An encoder rides on a motor shaft on its own bearings, and this part must stop its body from turning while letting it move about 0.15 mm along the shaft as the motor warms to 100 °C. The encoder's two feet have M3 threads on a 51 mm circle at 45 and 225°; the motor's bracket has two 6.6 mm bosses with M3 threads on a 64 mm circle at 135 and 315°, standing 3 mm above the surface around them. The encoder's bearing boss, 29 mm across, passes through the middle, and 5,000 sets are built a year.

Stiff one way and soft the other calls for a thin flat ring, fixed to the encoder on one diameter and to the bracket on the other. Turning loads it in its own plane, where it is 4 mm wide. Movement along the shaft only bends its 0.3 mm thickness.

Each quarter has about 33 mm free between its eyes. As a beam fixed at both ends it sees 3 × 190,000 × 0.3 × 0.15 / 33² = 24 MPa, very little for hard 301 strip, so it should not tire. The steel also resists rust and conducts little heat to the encoder.

It is stamped in one piece. The eyes have 3.5 mm radius round 3.4 mm holes. The two for the bracket reach outward to the 64 mm circle, and 1.5 mm fillets ease the corners where the eyes meet the ring.

The part in CadQuery (millimetres):

```python
"""Leaf spring. A flat ring, screwed to the encoder's feet on one diameter and to the rear bracket on the other:
stiff against turning, soft along the shaft."""

from math import cos, hypot, radians, sin
import cadquery as cq

CLEARANCE = {2.5: 2.9, 3: 3.4, 4: 4.5, 5: 5.5}
CAST_R = 1.5
BASE_PCD = 64
LEAF_T = 0.3
LEAF_PCD = 51
LEAF_W = 4
LEAF_EYE_R = 3.5
LEAF_ANGLE = 45
FOOT_ANGLES, LEAF_EYE_ANGLES = (LEAF_ANGLE, LEAF_ANGLE + 180), (LEAF_ANGLE + 90, LEAF_ANGLE + 270)


def turned(x, y, angle):
    a = radians(angle)
    return x * cos(a) - y * sin(a), x * sin(a) + y * cos(a)


def circle_of(pcd, angles):
    return [turned(pcd / 2, 0, a) for a in angles]


FEET, LEAF_EYES = circle_of(LEAF_PCD, FOOT_ANGLES), circle_of(BASE_PCD, LEAF_EYE_ANGLES)


def is_ring_corner(edge):
    c = edge.Center()
    return abs(abs(hypot(c.x, c.y) - LEAF_PCD / 2) - LEAF_W / 2) < 0.01 and abs(c.y) > 1


leaf = (
    cq.Workplane("XY")
    .circle((LEAF_PCD + LEAF_W) / 2)
    .circle((LEAF_PCD - LEAF_W) / 2)
    .extrude(LEAF_T)
    .polarArray(LEAF_PCD / 2, FOOT_ANGLES[0], 360, 2)
    .circle(LEAF_EYE_R)
    .extrude(LEAF_T)
    .polarArray((LEAF_PCD + BASE_PCD) / 4, LEAF_EYE_ANGLES[0], 360, 2)
    .slot2D((BASE_PCD - LEAF_PCD) / 2 + 2 * LEAF_EYE_R, 2 * LEAF_EYE_R)
    .extrude(LEAF_T)
)
leaf = leaf.edges("|Z").filter(is_ring_corner).fillet(CAST_R)
leaf = leaf.cut(
    cq.Workplane("XY").pushPoints(FEET + LEAF_EYES).circle(CLEARANCE[3] / 2).extrude(LEAF_T)
)

result = leaf
```
